The outer part of a drone's folding arm carries a motor at its end. Take x = 0 at the stop inside the hinge's sleeve, z up.

The sleeve has a 30.2 mm bore, grips up to x = 38, and is cross-drilled for 3.2 mm rivets at x = 28, on both sides and on top. The motor's clamp has a 30.15 mm bore and covers x = 343 to 409, with the rotor's axis at x = 376. Rivets on both sides at x = 358 keep the rotor upright. A lamp's spigot fills the clamp's end from x = 403.

The motor unit arrives wired. Its leads drop through a 20 mm hole in the clamp's top at x = 384, and the unit must slide on and off with them in place. Inside, the leads lie in a loose coil 20 mm across.

The rotor lifts with 100 N and twists with 3 N m. Hirers will drop it. 900 a year, outdoors in spray.

Both bores call for a 30 mm round tube, so this is sawn stock: 30 x 1.5 mm in 7075-T6, cut to 403 mm to end against the lamp's spigot. The 27 mm bore leaves room for the coiled leads.

The highest bending is at the hinge rivets: 100 N x 348 mm = 34.8 N m. On a section modulus of about 810 mm³ that is some 43 MPa, or three times that at a hole's edge. The hard alloy keeps a reserve for drops. From the sleeve's mouth the tube bends about 1.3 mm under full lift.

The top wall has a 20 mm wide slot, open at the outer end and 29 mm long, with a round inner end. The wired motor unit slides on with its leads in it. A closed hole would mean threading the leads each time.

All rivet holes are 3.3 mm. One jig drills both groups, so the rotor stands true to the hinge. The tube is anodised last.

The model, in CadQuery:

```python
"""Outer tube."""

import cadquery as cq

ROTOR_R = 700
HINGE_R = 317
ARM_D, ARM_WALL = 30, 1.5
SLEEVE_FLOOR = 7
RIVET_X = 35
RIVET_HOLE = 3.3
TUBE_END = 27
MOUNT_RIVET_X = -18  # a rivet on either side, in jig-drilled holes, sets the rotor upright and keeps it there
LEAD_HOLE_D, LEAD_HOLE_X = 20, 8  # passes the arm's plug; in the tube it is a slot, open to the end

OUTER_TUBE_L = ROTOR_R + TUBE_END - HINGE_R - SLEEVE_FLOOR

side_rivet_holes = (
    cq.Workplane("XZ")
    .pushPoints([(RIVET_X - SLEEVE_FLOOR, 0), (OUTER_TUBE_L - TUBE_END + MOUNT_RIVET_X, 0)])
    .circle(RIVET_HOLE / 2)
    .extrude(ARM_D, both=True)
)

top_rivet_hole = (
    cq.Workplane("XY")
    .center(RIVET_X - SLEEVE_FLOOR, 0)
    .circle(RIVET_HOLE / 2)
    .extrude(ARM_D)
)

# the power unit slides on with its leads in this slot
lead_slot = (
    cq.Workplane("XY")
    .center(OUTER_TUBE_L, 0)
    .slot2D(2 * (TUBE_END - LEAD_HOLE_X) + LEAD_HOLE_D, LEAD_HOLE_D)
    .extrude(ARM_D)
)

arm = (
    cq.Workplane("YZ")
    .circle(ARM_D / 2)
    .circle(ARM_D / 2 - ARM_WALL)
    .extrude(OUTER_TUBE_L)
    .cut(side_rivet_holes)
    .cut(top_rivet_hole)
    .cut(lead_slot)
)

result = arm
```
